Gas must not leak where the controls of a nitrogen dry cabinet pass through its side wall. One seal is wanted between the wall's inner face and the flat steel face of the control module.

Positions are (back, up) from the middle of the module's lower edge, in mm:

| Passing through | At | Diameter | Hole in wall |
|---|---|---|---|
| two buttons | (-34.5, 17.5), (-22, 17.5) | 9 | 10.5 |
| power socket | (5.5, 17.5) | 10 | 12 |
| gas stub | (57.5, 29) | 7.8 | 8 |
| two mounting screws, each in a metal spacer | (-45, 25), (38, 19) | 9 | 4.5 |

- The spacers are 1.5 mm thick and set the gap. They must touch both faces, as they carry charge.
- The module's face runs from -70 to 70 and up to 36.8.
- Chamber pressure is 0.3 kPa in a purge and about 1 kPa after a fault.
- The module is pulled up by just the two M3 screws. They are bedded in neutral silicone in their nuts, so that no gas leaks along the threads.
- 0 to 40 °C, diluted isopropanol nearby.
- 400 a year.

Four units pass through one flat gap, so a single pad seals them all, where separate rings would each need a seat.

The pad is closed-cell EPDM sponge, 2.2 mm thick. The screws squeeze it down to the 1.5 mm spacers, by 32%. Sponge is soft enough for two M3 screws to do that over the whole pad, and closed cells keep the gas from seeping through it.

The holes for buttons, socket and stub are each 1 mm smaller than what passes through: 8, 9 and 6.8 mm. The sponge therefore grips each unit all round and bridges the wider hole in the wall. The two spacer holes are 9 mm, the spacers' own size, so no sponge gets under the metal and breaks the contact.

The outline is 120 x 30.8 mm with 2 mm corners. It leaves at least 3.5 mm of sponge outside every hole. A laser cuts it from sheet, so 400 a year need no cutting die.

The part in OpenSCAD (millimetres):

```openscad
// Wall seal.

$fn = 96;

CASE_H = 36.8;
PAD_T = 2.2;
PAD_Y = [-53, 67];
BUTTONS = [[-34.5, 17.5], [-22, 17.5]];
SOCKET = [5.5, 17.5];
INLET = [57.5, 29];
BEZEL_D = 9;
SOCKET_D = 10;
MOUNTS = [[-45, 25], [38, 19]];  // mounting screws, each in a spacer
STUB_D = 7.8;
eps = 0.01;

// A rectangle between two x and two y, with rounded corners.
module outline(xs, ys, radius) {
    offset(r = radius)
        offset(delta = -radius)
            translate([xs[0], ys[0]])
                square([xs[1] - xs[0], ys[1] - ys[0]]);
}

module hole(p, d) {
    translate([p[0], p[1], -eps])
        cylinder(d = d, h = PAD_T + 2 * eps);
}

module seal() {
    difference() {
        linear_extrude(PAD_T)
            outline(PAD_Y, [6, CASE_H], 2);

        for (p = BUTTONS) hole(p, BEZEL_D - 1);
        hole(SOCKET, SOCKET_D - 1);
        hole(INLET, STUB_D - 1);
        for (p = MOUNTS) hole(p, 9);
    }
}

seal();
```
